Two of these, back to back, form an air cylinder's oval piston. Distances run outward from their joint.

- Bore: 51 x 28 mm, round ends, arc centres 23 mm apart.
- Shared guide band: 7.8 mm wide, 2 mm thick, 0.05 mm clear of the bore.
- Lip seal: 4 mm long, inner radius 10 mm.
- Buffer: 2 mm thick, stop face at 13.5 mm, 18.6 mm hole, 6.2 mm pegs at ±15.25 mm.
- Cushion: 19.2 mm seal lip; pocket 22 mm wide, floor at 42.5 mm.
- Rod: 15.95 mm with flats 14.48 mm apart; tail 13.48 x 23.3 mm, sealed in the sleeve's bore by an O-ring 11 x 1.5 on an 11.1 mm groove root, at 28.5 mm.
- M8 x 35 screw, 9.4 kN clamp; landing adds 4.4 kN.
- In the joint: pins 4 x 10 at ±15 mm; magnets 6 x 6 at ±15, ±6.5 mm; O-ring 11 x 1.5.
- 4,000 a year.

One shape serves both sides, with the rod's tail in one half and the screw's head in the other. I saw it from oval 6061-T6 bar, turn the sleeve and bore, and mill the ovals and pin holes in one set-up so that they agree.

From the joint outward come the band's seat, a 1.5 mm wall behind the lip seal, the seal's groove and a flange. The wall stands 0.3 mm off the bore, so the band touches first. The flange is lower, at 13.2 mm radius, which lets the seal stretch over it and air reach its lips.

The 20 mm sleeve ends at 41.5 mm, 1 mm short of the pocket's floor, and tapers to 18.6 mm to enter the cushion seal. A groove at its root holds the buffer.

The floor is 10.5 mm thick; two floors leave 14 mm of the screw in the rod. Clamp and landing together press about 207 MPa under the rod's end, against a yield near 240. Milled flats in the sleeve's mouth key the rod.

The part in build123d (millimetres):

```python
"""Piston half. Guide seat, seal groove and cushion sleeve in one piece; the two halves meet on z = 0."""

from math import radians, tan
from build123d import *

STROKE, OVERTRAVEL = 250, 1  # the stroke holds +2/0 as ISO 15552
TRAVEL = STROKE + OVERTRAVEL  # from stop to stop
BORE_W, BORE_H = 51, 28  # oval with the area of a 40 circle, drawn to +0.1/0 and Ra 0.4
BORE_R = BORE_H / 2
OVAL_SPAN = BORE_W - BORE_H  # between the oval's two arc centres
BARREL_L = 288
EDGE, LEAD = 0.3, 0.5  # broken edges; lead-in chamfers
DRILL_POINT = 140
SPIGOT_L = 5
CORD, GLAND_W = 1.5, 2  # cord of the joint's O-ring, and its groove's width
CUSHION_GROOVE_D = 26
BYPASS_D = 2.5
BYPASS_WALL = 1
BYPASS_X = -(CUSHION_GROOVE_D + BYPASS_D) / 2 - BYPASS_WALL
GUIDE_T = 2
GUIDE_L = 7.8
GUIDE_PLAY = 0.05  # a side, all round the bore
GUIDE_R = BORE_R - GUIDE_PLAY
BUFFER_T = 2
BUFFER_SEAT_D = 18.6
PEG_D = 6
PEG_HOLE_DEPTH = 3
STOP_Z = (BARREL_L - 2 * SPIGOT_L - TRAVEL) / 2  # the buffer's face
FACE_Z = STOP_Z - BUFFER_T
GUIDE_SEAT_R, GUIDE_SEAT_L = GUIDE_R - GUIDE_T, GUIDE_L / 2 + 0.1
WALL_R, WALL_T = BORE_R - 0.3, 1.5  # backs the lip seal
SEAL_Z = GUIDE_SEAT_L + WALL_T
SEAL_SEAT_R, FLANGE_R, FLANGE_T = 10, 13.2, 1.5
SLEEVE_D, SLEEVE_L, SLEEVE_TIP_D, SLEEVE_TAPER_L = 20, 28, 18.6, 2.5
SLEEVE_Z = STOP_Z + SLEEVE_L
SLEEVE_BORE_D, FLOOR_Z, CENTRE_HOLE_D = 13.5, 10.5, 8.4
SLEEVE_MOUTH_D, SLEEVE_LEAD = 14.3, 1  # lead-in for the rod's O-ring
KEY_D, KEY_AF, KEY_CORNER_R, KEY_DEPTH = 16.5, 14.5, 2, 8  # two milled flats key the rod
KEY_MOUTH_D, KEY_START = 16.8, 2.3  # round, over the ramps of the rod's flats
PISTON_RING_D, FACE_GLAND_DEPTH = 11, 0.6  # half of the groove lies in each piston half
FACE_GLAND_D = PISTON_RING_D + 2 * CORD
PIN_D = 4
PIN_SPAN, PIN_HOLE_DEPTH = 30, 5.7
MAGNET_D, MAGNET_L, MAGNET_SPAN, MAGNET_PLAY = 6, 6, 13, 0.1
UP = (Align.CENTER, Align.CENTER, Align.MIN)
DOWN = (Align.CENTER, Align.CENTER, Align.MAX)
PIN_SPOTS = [(u * PIN_SPAN / 2, 0) for u in (1, -1)]
MAGNET_SPOTS = [(x, v * MAGNET_SPAN / 2) for x, _ in PIN_SPOTS for v in (1, -1)]
PEG_SPOTS = [(u * BYPASS_X, 0) for u in (1, -1)]


def point_length(d):
    """Height of a drill's cone."""
    return d / 2 / tan(radians(DRILL_POINT / 2))


def section(points):
    """A half section from (radius, height) corners, to revolve about Z."""
    with BuildSketch(Plane.XZ) as half:
        Polygon(*points, align=None)
    return half.sketch


def drilling(d, depth):
    """A drilled hole with its point, from z = 0 down."""
    with BuildPart() as hole:
        revolve(section([(0, 0), (0, -depth - point_length(d)), (d / 2, -depth), (d / 2, 0)]), Axis.Z)
    return hole.part


def sunk_bore(d, depth, mouth):
    """A flat-bottomed bore or plain thread with a 90 degree countersink, from z = 0 down."""
    with BuildPart() as hole:
        revolve(section([(0, 0), (0, -depth), (d / 2, -depth), (d / 2, (d - mouth) / 2), (mouth / 2, 0)]), Axis.Z)
    return hole.part


with BuildPart() as half:
    for radius, start, end in ((GUIDE_SEAT_R, 0, GUIDE_SEAT_L), (WALL_R, GUIDE_SEAT_L, SEAL_Z),
                               (SEAL_SEAT_R, SEAL_Z, FACE_Z - FLANGE_T), (FLANGE_R, FACE_Z - FLANGE_T, FACE_Z)):
        with BuildSketch(Plane.XY.offset(start)):
            SlotCenterToCenter(OVAL_SPAN, 2 * radius)
        extrude(amount=end - start)
    chamfer(half.edges().group_by(Axis.Z)[0], EDGE)

    # Cushion sleeve, with the buffer's groove at its root and the peg holes beside it
    with Locations((0, 0, FACE_Z)):
        Cylinder(BUFFER_SEAT_D / 2, BUFFER_T, align=UP)
        with Locations(*PEG_SPOTS):
            Cylinder(PEG_D / 2, PEG_HOLE_DEPTH, align=DOWN, mode=Mode.SUBTRACT)
    with Locations((0, 0, STOP_Z)):
        Cylinder(SLEEVE_D / 2, SLEEVE_L - SLEEVE_TAPER_L, align=UP)
    with Locations((0, 0, SLEEVE_Z)):
        Cone(SLEEVE_D / 2, SLEEVE_TIP_D / 2, SLEEVE_TAPER_L, align=DOWN)

    # Screw hole, bore for the rod's tail or the screw's head, and the key in its mouth
    with Locations((0, 0, FLOOR_Z)):
        add(sunk_bore(CENTRE_HOLE_D, FLOOR_Z, CENTRE_HOLE_D + 2 * EDGE), mode=Mode.SUBTRACT)
    with Locations((0, 0, SLEEVE_Z)):
        Hole(SLEEVE_BORE_D / 2, SLEEVE_Z - FLOOR_Z)
        add(sunk_bore(KEY_MOUTH_D, KEY_START, KEY_MOUTH_D + 2 * EDGE), mode=Mode.SUBTRACT)
    with BuildSketch(Plane.XY.offset(SLEEVE_Z)) as key:
        Circle(KEY_D / 2)
        Rectangle(SLEEVE_D, KEY_AF, mode=Mode.INTERSECT)
        fillet(key.edges().filter_by(GeomType.LINE).vertices(), KEY_CORNER_R)
    extrude(amount=-KEY_DEPTH, mode=Mode.SUBTRACT)
    with Locations((0, 0, SLEEVE_Z - KEY_DEPTH)):
        Cone(SLEEVE_BORE_D / 2, SLEEVE_MOUTH_D / 2, SLEEVE_LEAD, align=DOWN, mode=Mode.SUBTRACT)

    # Joint face: O-ring groove, pin holes and magnet pockets
    with BuildSketch():
        Circle(FACE_GLAND_D / 2)
        Circle(FACE_GLAND_D / 2 - GLAND_W, mode=Mode.SUBTRACT)
    extrude(amount=FACE_GLAND_DEPTH, mode=Mode.SUBTRACT)
    with Locations(Plane((0, 0, 0), x_dir=(1, 0, 0), z_dir=(0, 0, -1))):
        with Locations(*PIN_SPOTS):
            add(drilling(PIN_D, PIN_HOLE_DEPTH), mode=Mode.SUBTRACT)
            add(sunk_bore(PIN_D, LEAD, PIN_D + 2 * EDGE), mode=Mode.SUBTRACT)
        with Locations(*MAGNET_SPOTS):
            pocket = MAGNET_D + MAGNET_PLAY
            add(sunk_bore(pocket, (MAGNET_L + MAGNET_PLAY) / 2, pocket + 2 * EDGE), mode=Mode.SUBTRACT)

result = half.part
```
